- Carries the light source and circuit board of an optical encoder, at about 100 °C. Heights are from the motor's deck.
- Deck: a 24 hole on the shaft's axis, and M3 threads at radius 22.8, 0 and 180 degrees.
- Board: 57 across, 1.6 thick, underside at 14.1. It has screw holes at radius 25 (50, 130, 245 degrees) for 2.2 tapping screws, and a 2.0 hole and a slot at radius 25.5 (145, 325).
- Code disc: 42 across, underside at 11.5, track at radius 18.
- LED: flange 5.4, 5.5 tall, under the track at 270 degrees, leads downward.
- The disc's hub is 16 across and reaches down to 1.5. It has set screws at height 5.5, at 210 and 300 degrees. A key and a feeler gauge must reach in from the side.
- Room: 60 across. 5,000 a year.

Light source and sensor must keep their places at 100 °C, so the base is moulded in PPS with 40 % glass, which stays stiff there. One moulding holds all the locating features and spares a bracket for each.

It is an open cup, 56 across, with a floor 2 thick and walls that thin from 2 at the foot to 1.5 at the rim. A pilot 2 high enters the 24 hole with 0.05 of play.

- Three posts of 5.5 take the board's screws. At radius 25 they stand 1.25 clear of the disc's rim and merge with the wall, which stiffens them.
- Two dowels of 1.95 place the board, so the screws only hold it.
- The LED sits in a short tube with its seat at 5. Its lens ends 1 mm under the disc, and a slot below lets its leads out.
- Two side slots, 6 wide, admit key and gauge. They run up to the open rim, so the mould needs no slides for them.

The part in CadQuery (millimetres):

```python
"""Encoder base. z is measured from the motor's mounting face, so the deck lies at z = 160.5 (DECK_Z)."""

import math
import cadquery as cq

COVER_Z = 156
SPIGOT_H = 4.5
LEAD_IN = 0.4
DRAFT = 1
CLEAR = {2.5: 2.9, 3: 3.4, 4: 4.5, 5: 5.5, 6: 6.6}
BOARD_T = 1.6
REAR_HOLE_D = 24
DECK_Z = COVER_Z + SPIGOT_H
BASE_D, BASE_WALL, BASE_SCREW_R, BASE_PILOT_H, BASE_PILOT_PLAY = 56, 2, 22.8, 2, 0.05
POST_R, POST_D, POST_HOLE, POST_ANGLES = 25, 5.5, 1.75, (50, 130, 245)
DOWEL_R = 25.5
DOWEL_D = 1.95
DOWEL_POST_D = 4
DOWEL_ANGLE = 145
TRACK_R = 18
HUB_SCREW_ANGLES = (210, 300)
KEY_SLOT_W = 6
KEY_SLOT_Z = 163.5
ENCODER_BOARD_Z = 174.6
LED_Z = 165.5
LED_ANGLE = 270


def polar(r, angle):
    return r * math.cos(math.radians(angle)), r * math.sin(math.radians(angle))


def lean(height, angle):
    return abs(height) * math.tan(math.radians(angle))


def level(z):
    return cq.Workplane("XY", origin=(0, 0, z))


BASE_SCREWS = [polar(BASE_SCREW_R, a) for a in (0, 180)]
POSTS, DOWELS = [polar(POST_R, a) for a in POST_ANGLES], [polar(DOWEL_R, DOWEL_ANGLE + a) for a in (0, 180)]


def circles(z, places, d):
    return level(z).pushPoints(places).circle(d / 2)


def slot(z, r, angle, length, width, height):
    """A radial slot with sharp corners that widens upwards by the draft."""
    growth = 2 * lean(height, DRAFT)
    return (
        level(z)
        .transformed(rotate=(0, 0, angle))
        .center(r, 0)
        .rect(length, width)
        .workplane(offset=height)
        .rect(length + growth, width + growth)
        .loft(ruled=True, combine=False)
    )


LED_AT, LED_TUBE_D, LED_SEAT_D, LED_SLOT_W = polar(TRACK_R, LED_ANGLE), 8, 5.5, 3.2

r, floor, height = BASE_D / 2, DECK_Z + BASE_WALL, ENCODER_BOARD_Z - DECK_Z
pilot = (REAR_HOLE_D - BASE_PILOT_PLAY) / 2
part = (
    cq.Workplane("XZ")
    .polyline([
        (pilot - 1.5, DECK_Z - BASE_PILOT_H),
        (pilot - LEAD_IN, DECK_Z - BASE_PILOT_H),
        (pilot, DECK_Z - BASE_PILOT_H + LEAD_IN),
        (pilot, DECK_Z),
        (r, DECK_Z),
        (r - lean(height, DRAFT), ENCODER_BOARD_Z),
        (r - BASE_WALL + lean(height, DRAFT), ENCODER_BOARD_Z),
        (r - BASE_WALL, floor),
        (pilot - 1.4, floor),
    ])
    .close()
    .revolve(360, (0, 0, 0), (0, 1, 0))
)
part = part.union(circles(floor, POSTS, POST_D).extrude(ENCODER_BOARD_Z - floor, taper=DRAFT))
part = part.cut(circles(ENCODER_BOARD_Z - 7, POSTS, POST_HOLE + 0.05 - 2 * lean(7, 0.6)).extrude(7, taper=-0.6))
part = part.union(circles(floor, DOWELS, DOWEL_POST_D).extrude(ENCODER_BOARD_Z - floor, taper=DRAFT))
part = part.union(circles(ENCODER_BOARD_Z, DOWELS, DOWEL_D).extrude(BOARD_T + LEAD_IN))
part = part.faces(">Z").edges().chamfer(LEAD_IN)

# A feeler gauge and the key for the hub's screws go in through these slots.
for a in HUB_SCREW_ANGLES:
    part = part.cut(slot(KEY_SLOT_Z, r, a, 3 * BASE_WALL, KEY_SLOT_W, height))

part = part.union(circles(floor, [LED_AT], LED_TUBE_D).extrude(LED_Z + 3 - floor, taper=DRAFT))
part = part.cut(circles(LED_Z, [LED_AT], LED_SEAT_D).extrude(3, taper=-DRAFT))
part = part.cut(slot(DECK_Z, TRACK_R + 2.2, LED_ANGLE, 6, LED_SLOT_W - 0.1, LED_Z + 3 - DECK_Z))
part = part.cut(circles(DECK_Z, BASE_SCREWS, CLEAR[3]).extrude(BASE_WALL, taper=-DRAFT))

result = part
```
